This is the removable back cover of a robot's console tower. x is from the centre line, z from the floor.

- Outside width 500 mm, rear corners of radius 60, to match the front cover. It meets that cover 77 mm ahead of the frame's rear lips, with a 0.8 mm gap.
- It starts at z 280. Its top follows a cap whose edge climbs rearwards at 23 degrees, from about z 616 at the joint to 648 at the back.
- The lips have M4 nuts at x ±143, z 350 and 605.
- A 56 mm speaker sits at z 595, M3 screws at x ±34.
- Two 19 mm push buttons sit at x ±85, z 615.
- Air from a fan with a 56 mm bore must get out. A lidded box up to z 566 stands 109 mm behind.
- Indoor knocks; 300 a year, little tooling money.

The cover curves only one way, round two upright corners, so it needs no deep mould. It is cut flat from 3 mm white ABS with all its openings, then draped hot over a simple form. ABS takes knocks and softens evenly for the bend.

Ten slots of 80 × 6 mm let the air out. Together they open 4,700 mm², against 2,460 mm² for the fan's bore. They lie between z 397 and 459, on the flat back, where the gap to the box keeps them free.

The speaker has a grille of nineteen 4 mm holes, which protects the cone without a separate part. The buttons' holes are 19.3 mm. Four 4.5 mm holes match the lips' nuts, so a technician takes the cover off from behind with one key.

CAD program (CadQuery, mm):

```python
"""Rear shell. With vents, the speaker's grille and the holes for reset and brake release."""

import math
import cadquery as cq

WALL = 3  # ABS covers
CLEAR = {3: 3.4, 4: 4.5, 5: 5.5, 6: 6.6}  # ISO 273
WIDTH, LENGTH, CORNER = 500, 770, 60
SEAM = 0.8
TOWER_DEPTH = 220
TOWER_Y = (TOWER_DEPTH - LENGTH) / 2
Z_TOWER = 280
Z_CAP = 556
SLOPE = 23
TOWER_SEAM_Y = -245
BUTTON_HOLE = 19
FRAME_BACK = TOWER_Y + TOWER_DEPTH / 2 - WALL
BACK_SCREWS = [(s * 143, z) for s in (-1, 1) for z in (350, 605)]
RESET_AT, RELEASE_AT = ((s * 85, 615) for s in (-1, 1))  # reset and brake release, in the rear shell above the tote
Z_SPEAKER = 595
SPEAKER_PITCH = 68
VENTS = [(s * 65, 400 + 14 * k) for s in (-1, 1) for k in range(5)]


def ring_of(diameter, count, start=0):
    return [(diameter / 2 * math.cos(a), diameter / 2 * math.sin(a)) for a in (math.radians(start + 360 * k / count) for k in range(count))]


RISE = math.tan(math.radians(SLOPE))


def shoulder(y):
    """The height of the line between the white tower and the cap."""
    return Z_CAP + (y + LENGTH / 2) * RISE


def rear_wrap():
    """The rear wall with its corners and sides, bent hot from flat sheet; its top edge follows the cap."""
    x, y = WIDTH / 2 - CORNER, TOWER_Y + TOWER_DEPTH / 2 - CORNER
    touch = CORNER - WALL  # the face that comes nearest to the cap
    top, seam = shoulder(y + touch), TOWER_SEAM_Y + SEAM / 2
    diagonal = math.sqrt(0.5)

    corner = (
        cq.Workplane("XY", origin=(x, y, Z_TOWER))
        .moveTo(CORNER, 0)
        .threePointArc((CORNER * diagonal, CORNER * diagonal), (0, CORNER))
        .lineTo(0, touch)
        .threePointArc((touch * diagonal, touch * diagonal), (touch, 0))
        .close()
        .extrude(shoulder(y + CORNER) - Z_TOWER)
    )
    sections = []
    for angle in range(-15, 106, 15):
        c, s = math.cos(math.radians(angle)), math.sin(math.radians(angle))
        z = shoulder(y + s * touch)
        outline = [(CORNER - 10, 0), (CORNER + 10, 0), (CORNER + 10, 90), (CORNER - 10, 90)]
        sections.append(cq.Wire.makePolygon([cq.Vector(x + r * c, y + r * s, z + h) for r, h in outline], close=True))
    corner = corner.cut(cq.Solid.makeLoft(sections))

    side = (
        cq.Workplane("YZ", origin=(WIDTH / 2, 0, 0))
        .polyline([(y, Z_TOWER), (seam, Z_TOWER), (seam, shoulder(seam)), (y, shoulder(y))])
        .close()
        .extrude(-WALL)
    )
    back = (
        cq.Workplane("XZ", origin=(0, y + CORNER, 0))
        .polyline([(-x, Z_TOWER), (x, Z_TOWER), (x, top), (-x, top)])
        .close()
        .extrude(WALL)
    )
    bend = corner.union(side)
    return back.union(bend).union(bend.mirror("YZ"))


SPEAKER_SCREWS = [(s * SPEAKER_PITCH / 2, Z_SPEAKER) for s in (-1, 1)]

inside = cq.Workplane("XZ", origin=(0, FRAME_BACK, 0))
result = (
    rear_wrap()
    .copyWorkplane(inside)
    .pushPoints(BACK_SCREWS)
    .hole(CLEAR[4], WALL)
    .pushPoints(SPEAKER_SCREWS)
    .hole(CLEAR[3], WALL)
    .pushPoints([RESET_AT, RELEASE_AT])
    .hole(BUTTON_HOLE + 0.3, WALL)
    .pushPoints([(x, Z_SPEAKER + z) for x, z in [(0, 0)] + ring_of(18, 6) + ring_of(36, 12)])
    .hole(4, WALL)
    .pushPoints(VENTS)
    .slot2D(80, 6)
    .cutBlind(-WALL)
)
```
